Three 18 mm poles side by side make a 6 A, 415 V breaker, and this half-case holds the works of a pole that has another on its left. In mm up and forward from the centre of the 35 mm rail's face: 2 mm pins, 16 long, carry the contact lever at (-10, 46) and the handle at (0, 62); springs anchor at (-1, 52.3) and (9.4, 61); a magnet yoke fills (-1.5, 29) to (18.5, 44); nine 0.8 arc plates span 4 to 19 up, at 2.3 pitch from 7.5 forward; screw clamps 10 x 9 x 16 stand at ±35.3, wires at 26; half the cases take a 12 x 2 rail clip, laid in from the joint, that stands out below. From the left pole a 2 mm trip bar enters, 6.5 from the lever's pin, sweeping from 20° forward to 18° rearward of upright; yoke and plates are 14.8 wide, a second half closes the case 9 from the left flank, and 2,000 are needed a year.

Every part of the pole is laid in from one side, so the case is a tray that opens toward its joint. It is moulded in flame-retardant PA6-GF30, which insulates the poles and stands near the arc. The flank is 1.5 mm thick and leaves 15 mm between the two halves' flanks for the 14.8 mm yoke and plates; ribs 1.4 mm high hold their edges. Bosses take the ends of both pins, and two posts anchor the springs. A curved slot 2.6 mm wide lets the trip bar through with 0.3 mm on each side, and spans 63° to cover its whole sweep. Over the rail the floor is only 2.1 mm thick, so a rebate takes a tongue of the other half; the 2.5 mm overlap lengthens the surface path from live parts to the earthed rail. Wire mouths, screw holes and the clip's guide are split at the joint. The mould thus draws straight, without slides.

CAD program (build123d, mm):

```python
"""Breaker shell."""

import math
from collections import namedtuple
from functools import cache
from build123d import *

FOOT = 17.65
FOOT_SLOT = 1.1
FOOT_HOOK = 15.5
FOOT_DEPTH = 4.5
DRAFT, SHUT_OFF = 0.5, 3  # lean of moulded faces, and of those beside which the mould's halves shut
Spring = namedtuple("Spring", "wire d coils free fitted")
Clamp = namedtuple("Clamp", "w l h t thread screw head head_h")
POWER_CLAMP = Clamp(10, 9, 16, 1.2, 5, 11, 7, 3.5)
FERRULE = 1.8
PLAY = 0.2
MODULE, NOSE = 18, 45  # DIN 43880
BREAKER_L, BREAKER_SHOULDER, BREAKER_H, BREAKER_SCREW_Y, BREAKER_WIRE_Z = 84, 50, 67, 35.3, 26
BREAKER_WELL = 7
HANDLE_Z = 62
HANDLE_THROW = 40
HANDLE_W = 7.6
HANDLE_T = 3.4
HANDLE_DRUM = 7.7
CLIP_W, CLIP_T = 12, 2
CLIP_LUG = (-22.7, -21.2)
CLIP_HEEL = FOOT + 0.5
CLIP_TRAVEL = 2.2
LOCKOUT_NOTCHES, FACE_GROOVE_Y = [(2, (0, BREAKER_H)), (4, (-14.5, BREAKER_H - 2))], -2.5  # length and place, in the flanks
POLE_WALL, POLE_RIB, POLE_PIN, POLE_PIN_L, HUB_D, HUB_END, SPRING_PEG = 1.5, 1.3, 2, 16, 4.4, 5.9, 2
RIVETS, RIVET_D, RIVET_SINK = [(38.7, -1.2), (-38.7, 2.3), (19, 61.3), (-19, 61.3)], 2, 1.5
POLE_FLOOR, POLE_LAP = 2.1, 2.5  # the halves overlap in the floor: 7 of creepage from the arc runner to the rail
CRANK_R = 5.8
CRANK_ANGLE = 236
LINK_L = 9.3
LEVER_AT, LEVER_R, LEVER_X, LEVER_STOP_D = (-10, 46), 9, (1.1, 3.4), 2
RESET_THROW = 6  # degrees that the handle can go past OFF, to lift the link over its prop
ARM_SEAT = (-8.5, 2)
TRIP_ANGLE = 11
TRIP_BAR_R = 6.5
TRIP_BAR_ANGLE = 20
SOLENOID_AT = (-0.5, 38)
SOLENOID_L = 18
SOLENOID_TUBE = 8.3
POLE_PIECE_L = 7
POLE_PIECE_HEAD = (10, 0.8)
PLUNGER_L = 12
PLUNGER_STROKE = 2.5
YOKE_T = 1
YOKE_Z = (29, 44)
STRIP_W = 6
STRIP_T = 1.2
BIMETAL_Y = -22.5
CALIBRATION_Z, CALIBRATION_NUT_Y, KEY_HOLE = 8.5, -29.3, 3.2
TONGUE_KNEE = 27.5
TERMINAL_BEND_Z = 18.5
SPLITTER_Y, SPLITTER_T, SPLITTERS = (4, 19), 0.8, [7.5 + 2.3 * n for n in range(9)]
ARM_SPRING = {on: Spring(0.5, 4, 6, 9, fitted) for on, fitted in ((1, 6), (-1, 6.75))}
TONGUE_Z = BREAKER_WIRE_Z + (FERRULE + STRIP_T) / 2
PLUNGER_END = POLE_PIECE_L + PLUNGER_STROKE + PLUNGER_L
SIDES = (1, -1)
CUT = Mode.SUBTRACT


def rect(w, l, at=(0, 0), r=0):
    with BuildSketch() as sketch:
        with Locations(at):
            RectangleRounded(w, l, r) if r else Rectangle(w, l)
    return sketch.sketch


def span(u0, u1, v0, v1):
    return rect(abs(u1 - u0), abs(v1 - v0), ((u0 + u1) / 2, (v0 + v1) / 2))


def disc(d, at=(0, 0)):
    with BuildSketch() as sketch:
        with Locations(at):
            Circle(d / 2)
    return sketch.sketch


def outline(points):
    points = list(points)
    if sum(a[0] * b[1] - b[0] * a[1] for a, b in zip(points, points[1:] + points[:1])) < 0:
        points.reverse()
    with BuildSketch() as sketch:
        Polygon(*points, align=None)
    return sketch.sketch


def mirrored(half):
    """A line of points, carried on by its mirror image in the upright axis."""
    return list(half) + [(-u, v) for u, v in reversed(half)]


def polar(r, angle, about=(0, 0)):
    return Vector(about) + Vector(r, 0).rotate(Axis.Z, angle)


def bearing(vector):
    return math.degrees(math.atan2(vector.Y, vector.X))


def spoke(start, end, w):
    """A bar with round ends."""
    start, end = Vector(start), Vector(end)
    with BuildSketch() as sketch:
        SlotCenterPoint((start + end) / 2, end, w)
    return sketch.sketch


def sector(inner, outer, start, end):
    with BuildSketch() as sketch:
        Circle(outer)
        Circle(inner, mode=CUT)
        add(outline([(0, 0), *(tuple(polar(2 * outer, angle))[:2] for angle in (start, end))]), mode=Mode.INTERSECT)
    return sketch.sketch


def merged(sketches, less=(), r=0):
    """Several sketches as one, with every corner that has room for it rounded to r."""
    with BuildSketch() as sketch:
        add(list(sketches))
        if less:
            add(list(less), mode=CUT)
        if r:
            ends = [(edge @ u, edge % u * (1 - 2 * u), edge.length) for edge in sketch.edges() if not edge.is_closed for u in (0, 1)]
            meets = [(v, *[(way, length) for at, way, length in ends if (at - v.center()).length < 1e-4][:2]) for v in sketch.vertices()]
            kinks = [(m[0], m[1][0].get_angle(m[2][0]), min(m[1][1], m[2][1])) for m in meets if len(m) == 3]
            fillet([v for v, angle, room in kinks if angle < 170 and 2.2 * r < room * math.tan(math.radians(angle / 2))], r)
    return sketch.sketch


def pad(sketches, start, end, plane=Plane.XY, draft=0, mode=Mode.ADD, blend=0):
    """Extrudes one sketch or several between two levels over a plane; draft narrows them toward the end, whose edges are rounded to `blend`."""
    solids = []
    for sketch in sketches if isinstance(sketches, list) else [sketches]:
        for face in sketch.faces():
            solid = Solid.extrude(face, (0, 0, abs(end - start)))
            if draft:
                solid = solid.draft(solid.faces() - solid.faces().filter_by(Plane.XY), Plane.XY, draft)
            if blend:
                solid = solid.fillet(blend, solid.edges().group_by(Axis.Z)[-1])
            solids.append(plane.offset(start).location * (solid if end > start else solid.mirror(Plane.XY)))
    add(solids, mode=mode)


def cut(sketches, start, end, plane=Plane.XY, draft=0, blend=0):
    pad(sketches, start, end, plane, draft, CUT, blend)


def crank_pin(on):
    return polar(CRANK_R, CRANK_ANGLE - on * HANDLE_THROW, (0, HANDLE_Z))


def link_angle(on):
    """Where the latched link meets the contact lever, seen from the lever's pin."""
    to_crank = crank_pin(on) - Vector(LEVER_AT)
    return bearing(to_crank) + math.degrees(math.acos((to_crank.length ** 2 + LEVER_R ** 2 - LINK_L ** 2) / (2 * to_crank.length * LEVER_R)))


LEVER_SWING = link_angle(1) - link_angle(-1)
OPENING_ANCHOR, HANDLE_ANCHOR = polar(11, 35), polar(9.5, -6)  # posts of the shell, from the lever's and the handle's pin
LEVER_CAP = ARM_SEAT[1] + ARM_SPRING[1].fitted + 2
LEVER_STOP = Vector(LEVER_AT) + Vector(ARM_SEAT[0] - 0.7, LEVER_CAP + LEVER_STOP_D / 2).rotate(Axis.Z, -LEVER_SWING)


def pole_outline():
    end, nose = BREAKER_L / 2, NOSE / 2
    front = [(end, -FOOT_DEPTH), (end, BREAKER_SHOULDER - 2), (end - 1, BREAKER_SHOULDER), (nose + 1, BREAKER_SHOULDER), (nose, BREAKER_H - 2), (12, BREAKER_H - 2), (11, BREAKER_H)]
    recess = [(-CLIP_HEEL - CLIP_TRAVEL, -FOOT_DEPTH), (-CLIP_HEEL - CLIP_TRAVEL, -FOOT_SLOT), (-FOOT, -FOOT_SLOT), (-FOOT, 0),
              (FOOT, 0), (FOOT, -FOOT_SLOT), (FOOT_HOOK, -FOOT_SLOT), (FOOT_HOOK, -2.5), (FOOT - 0.6, -FOOT_DEPTH)]  # IEC 60715
    return merged([outline(mirrored(front) + recess)], [rect(1, 0.6, (FACE_GROOVE_Y, BREAKER_H))])


def pole_rooms():
    """The hollows of a pole between its walls, partitions and rivet bosses."""
    wall, rib, (lug, stop) = POLE_WALL, POLE_RIB, CLIP_LUG
    end, nose, roof, face = BREAKER_L / 2 - wall, NOSE / 2 - wall, BREAKER_SHOULDER - wall, BREAKER_H - wall
    near, far, cellar, seat = BREAKER_SCREW_Y - POWER_CLAMP.l / 2 - 0.2, BREAKER_SCREW_Y + POWER_CLAMP.l / 2 + 0.2, 17, lug - ARM_SPRING[-1].fitted
    front = [(end, cellar - rib), (near - rib, cellar - rib), (near - rib, roof), (nose + 1.1, roof), (nose + 0.1, face - 2), (11.1, face - 2), (10.1, face)]
    back = [(-end, 0.5), (-near, 0.5), (-near, 4.5), (stop + rib, 4.5), (stop + rib, POLE_FLOOR), (FOOT + wall, POLE_FLOOR), (FOOT + wall, wall - FOOT_DEPTH), (end, wall - FOOT_DEPTH)]
    rooms = [outline(mirrored(front) + back), span(seat, stop, -FOOT_SLOT, 4.5 - rib), *(span(side * near, side * far, cellar, roof) for side in SIDES)]
    nut_seat = [span(-near, rib - near, 4, cellar), span(-near, CALIBRATION_NUT_Y + 2.6 + rib, 4, CALIBRATION_Z + 2.8 + rib)]
    plunger_stop = rect(rib, SOLENOID_TUBE, (SOLENOID_AT[0] + PLUNGER_END + rib / 2, SOLENOID_AT[1]))
    lever_stop = spoke(LEVER_STOP, polar(3.8, 90 - LEVER_SWING, LEVER_STOP), LEVER_STOP_D)
    # The upright legs of both terminals are gripped, so that a screwdriver's push ends there
    back, low, high = TONGUE_KNEE + STRIP_T / 2, TERMINAL_BEND_Z + 1.5, TONGUE_Z - 2.7
    grips = [span(side * back, side * near, z - rib / 2, z + rib / 2) for side, z in ((-1, low), (-1, high), (1, SOLENOID_AT[1] + 3))]
    grips.append(span(STRIP_T - back, STRIP_T + rib - back, low - 0.7, high + 0.9))
    return merged(rooms, [*nut_seat, plunger_stop, lever_stop, *grips, *(disc(6.4, at) for at in RIVETS)], 0.5)


def pole_notches():
    """Mouths, vents behind the splitter plates, the clip's guide, and the window whose ends stop the handle: each at its floor, with its depth from the joint."""
    end = BREAKER_L / 2
    mouths = [span(side * (end + 1), side * (end - 3), BREAKER_WIRE_Z - 4.3, BREAKER_WIRE_Z + 4.3) for side in SIDES]
    vents = [rect(4, 1.2, (end - 1, z)) for z in (9, 12.5)]
    guide = span(-end - 1, -CLIP_HEEL - 1, -FOOT_SLOT - CLIP_T - 0.1, 0.1 - FOOT_SLOT)
    window = [disc(2 * HANDLE_DRUM + 0.3), *(Rot(0, 0, turn) * span(-HANDLE_T / 2, HANDLE_T / 2, 0, HANDLE_DRUM + 2) for turn in (HANDLE_THROW + RESET_THROW, -HANDLE_THROW))]
    return [(mouths + vents, POWER_CLAMP.w / 2), (guide, (CLIP_W + PLAY) / 2), (Pos(0, HANDLE_Z) * merged(window), HANDLE_W / 2 + 0.15)]


@cache
def pole_half():
    """The half of a pole's case toward -x, open at x = 0."""
    floor, rib, end, (front, axis) = POLE_WALL - MODULE / 2, POLE_RIB, BREAKER_L / 2, SOLENOID_AT
    pins, legs = [Vector(LEVER_AT), Vector(0, HANDLE_Z)], (front - YOKE_T, front + SOLENOID_L + YOKE_T)
    with BuildPart() as case:
        pad(pole_outline(), 0, -MODULE / 2, Plane.YZ, DRAFT)
        chamfer([edge for edge in case.faces().sort_by(Axis.X)[0].edges() if edge.center().Z > 1], 0.2)
        cut(pole_rooms(), 0, floor, Plane.YZ, DRAFT)
        cut([rect(length, 2, at) for length, at in LOCKOUT_NOTCHES], -MODULE / 2, 0.8 - MODULE / 2, Plane.YZ, SHUT_OFF)
        # Bosses of the two pins, tapered to enter the springs; guides of the clamps and of the clip's spring
        pad([disc(HUB_D, at) for at in pins], floor, -HUB_END - 0.1, Plane.YZ, 8)
        cut([disc(POLE_PIN + 0.05, at) for at in pins], 0, -POLE_PIN_L / 2 - 0.1, Plane.YZ)
        guides = [rect(rib, 26, (side * BREAKER_SCREW_Y + step, BREAKER_WIRE_Z + 6), 0.5) for side in SIDES for step in (-2.3, 2.3)]
        pad(guides, floor, -POWER_CLAMP.w / 2 - 0.1, Plane.YZ, 1)
        pad(rect(4, rib, (CLIP_LUG[0] - 3.3, 1.1), 0.5), floor, -ARM_SPRING[-1].d / 2 - 0.1, Plane.YZ, 1)
        # Bed of the splitter plates and of the yoke, and the rib before the pole piece's head
        frame = [span(legs[0] - rib, legs[1] + rib, YOKE_Z[0] - rib, axis - 4), span(SPLITTER_Y[0] - rib, SPLITTER_Y[1] + rib, SPLITTERS[0] - 1.7, YOKE_Z[0])]
        beds = [span(legs[0] - 0.1, legs[1] + 0.1, *YOKE_Z), *(span(SPLITTER_Y[0] - 0.1, SPLITTER_Y[1] + 0.1, z - SPLITTER_T / 2, z + SPLITTER_T / 2 + 0.2) for z in SPLITTERS)]
        pad([merged(frame, beds), rect(SOLENOID_L - 4, rib, (sum(legs) / 2, YOKE_Z[0] + YOKE_T + 0.1 + rib / 2), 0.5)], floor, floor + 1.4, Plane.YZ)
        pad(rect(rib, 6, (legs[0] - POLE_PIECE_HEAD[1] - rib / 2, axis), 0.5), floor, -LEVER_X[1] - 0.1, Plane.YZ, DRAFT)
        # Seat of the calibration nut, and the way of its screw and key
        cut(rect(2.6, 5.6, (CALIBRATION_NUT_Y + 1.3, CALIBRATION_Z)), 0, floor, Plane.YZ, DRAFT)
        cut(disc(KEY_HOLE, (0, CALIBRATION_Z)), end, -BIMETAL_Y, Plane.XZ)
        # Notches, the tongues' slots and the screws' holes
        for notch, depth in pole_notches():
            cut(notch, -depth, 0, Plane.YZ, -SHUT_OFF)
        for side in SIDES:
            cut(rect(4, STRIP_T, (side * (TONGUE_KNEE + 2.5), TONGUE_Z)), 0, -STRIP_W / 2, Plane.YZ)
            cut(disc(BREAKER_WELL, (0, side * BREAKER_SCREW_Y)), BREAKER_SHOULDER, BREAKER_SHOULDER - 2)
        # Rivet holes
        cut([disc(RIVET_D + 0.3, at) for at in RIVETS], 0, -MODULE / 2, Plane.YZ, DRAFT)
        cut([disc(2 * RIVET_D, at) for at in RIVETS], -MODULE / 2, RIVET_SINK - MODULE / 2, Plane.YZ)
    return case.part


@cache
def make_breaker_end_shell():
    """Shell of the breaker's leftmost pole, with a closed flank; make_breaker_shell cuts the trip bar's slot into it. Both springs are hooked on its posts before the cover goes on."""
    floor, post = POLE_WALL - MODULE / 2, Vector(LEVER_AT) + OPENING_ANCHOR
    with BuildPart() as shell:
        add(pole_half())
        cut([disc(2 * RIVET_D + 0.3, at) for at in RIVETS], 0, -1.4, Plane.YZ)
        cut(span(-FOOT - 0.9, FOOT + 0.9, POLE_FLOOR / 2, POLE_FLOOR + 1), 0, -POLE_LAP - 0.1, Plane.YZ)
        pad(disc(SPRING_PEG, Vector(0, HANDLE_Z) + HANDLE_ANCHOR), floor, floor + 2.3, Plane.YZ)
        pad(disc(SPRING_PEG + 0.7, post), floor, HUB_END, Plane.YZ, DRAFT)
        pad(disc(SPRING_PEG, post), HUB_END, -floor - 0.1, Plane.YZ)
    return shell.part


def inner_half(half, side):
    """A half that faces another pole of its own breaker has a slot for the trip bar."""
    slot = merged([sector(TRIP_BAR_R - 1.3, TRIP_BAR_R + 1.3, TRIP_BAR_ANGLE - LEVER_SWING - TRIP_ANGLE - 12, TRIP_BAR_ANGLE + 13)], r=1)
    with BuildPart() as case:
        add(half)
        cut(Pos(*LEVER_AT) * slot, side * (MODULE / 2 - POLE_WALL), side * MODULE / 2, Plane.YZ)
    return case.part


@cache
def make_breaker_shell():
    return inner_half(make_breaker_end_shell(), -1)


result = make_breaker_shell()
```
